Behind a window in a robot's hood lies a touch display, 138 mm long, 166 mm wide and 12 mm deep, which has to be held against the hood from behind. On either side of its width stands a fixed block with an M5 thread, level with the display's back; the two threads are 183 mm apart and centred on the display. Each thread is 8 mm deep, and M5 × 10 screws are used. A USB plug enters one of the 166 mm sides, 50 mm off the middle, and must stay free. Someone may press on the screen with 100 N. The place is dry and indoors, and 500 parts are needed each year.

Blocks and display back lie in one plane, so a flat strap across them is enough, with no bend. I laser-cut it from 3 mm 5052-H32 sheet and tumble it; indoors it needs no coating.

The strap is 199 mm long, with 5.5 mm holes 183 mm apart, and runs across the display's width. At 60 mm wide it stays 39 mm from the side where the plug enters, and still backs the case over a broad middle strip.

If all of a 100 N push came at mid-span, the moment would be 100 × 183/4 = 4.6 N m, or 51 MPa on the 60 × 3 mm section. The strap would give about 1.4 mm; the display's stiff case spreads the load and makes that less. Three millimetres also leave 7 mm of the screw for the 8 mm thread, so it cannot bottom. The corners are rounded to 5 mm.

CAD program (CadQuery, mm):

```python
"""Display clamp."""

import cadquery as cq

CLEAR = {3: 3.4, 4: 4.5, 5: 5.5, 6: 6.6, 8: 9, 10: 11}  # ISO 273 medium
SHEET = 3
BLOCK_W = 16
BLOCK_H = 12

DISPLAY = (138, 166, BLOCK_H)


span = DISPLAY[1] + BLOCK_W + 1
clamp = (
    cq.Workplane("XY")
    .box(60, span + BLOCK_W, SHEET, centered=(True, True, False))
    .edges("|Z")
    .fillet(5)
    .faces(">Z")
    .workplane(origin=(0, 0, SHEET))
    .pushPoints([(0, span / 2), (0, -span / 2)])
    .hole(CLEAR[5])
)

result = clamp
```
